Two parallel 20 mm square aluminium tubes carry the rails of a fast slide. This piece holds them at their exact distance, part-way along their length.

- Tube centres 130 mm apart, so 110 mm between the facing sides. The rails on top need this distance within a few hundredths.
- Each tube has two 4.5 mm cross holes, 20 mm apart along the tube and 14 mm above its underside. M4x30 screws come through from outside.
- A belt runs midway between the tubes. Its lower strand reaches 5.3 mm above their underside. A moving clamp passes 20.5 mm above it.
- Three leads, 2.5 to 3.5 mm thick, run along the inner side of one tube and pass under the piece. They reach 5.3 mm above the tube's underside, and cable ties hold them.
- The slide's 4 kg load is thrown toward either tube at up to 18 m/s², so 72 N pushes or pulls on the piece.
- It is open to view.
- 15 a year.

The length matters more than the strength. I saw 30 x 10 mm drawn 6061 bar a little long and mill both ends to 110 mm, since a sawn end couldn't hold the rails' distance.

The belt and the clamp leave 15.2 mm of height. With the screws 14 mm above the tubes' underside, a 10 mm bar lies from 9 to 19 mm. That clears the lower strand by 3.7 mm and the clamp by 1.5 mm.

Each end has two M4 threads, 20 mm apart and 13 mm deep. An M4x30 screw spends 20 mm in the tube and 10 mm in the bar. Two screws an end, in a 30 mm wide face, also keep the tubes from shifting lengthwise against each other. The 72 N is nothing for them.

Eight 4.5 mm holes go through the bar's flat side, as eyes for the leads' cable ties. Four lie toward each end, so either end fits either tube. The piece is drilled and tapped in a jig and anodised black.

The model, in CadQuery:

```python
"""Cross tie. The origin is the bar's middle, 14 mm above the tubes' underside; x runs from tube to tube, and z points up."""

import cadquery as cq

QUADRANTS = [(1, 1), (-1, 1), (-1, -1), (1, -1)]
GAUGE = 65
BRIDGE_TUBE = 20
CROSS_TIE = (30, 10)
CROSS_TIE_SCREWS = (-10, 10)
CROSS_TIE_EYES = [(i * x, j * 11) for x in (24, 37) for i, j in QUADRANTS]
CLEAR = {3: 3.4, 4: 4.5, 5: 5.5, 6: 6.6}

TIE_L = 2 * GAUGE - BRIDGE_TUBE  # the ties set the gauge, and their ends are milled to 0.02

tie = cq.Workplane("XY").box(TIE_L, *CROSS_TIE)

for end in ("<X", ">X"):
    tie = (
        tie.faces(end)
        .workplane(origin=(0, 0, 0))
        .pushPoints([(y, 0) for y in CROSS_TIE_SCREWS])
        .hole(4, 13)
    )

tie = (
    tie.faces(">Z")
    .workplane(origin=(0, 0, 0))
    .pushPoints(CROSS_TIE_EYES)
    .hole(CLEAR[4])
)

result = tie
```
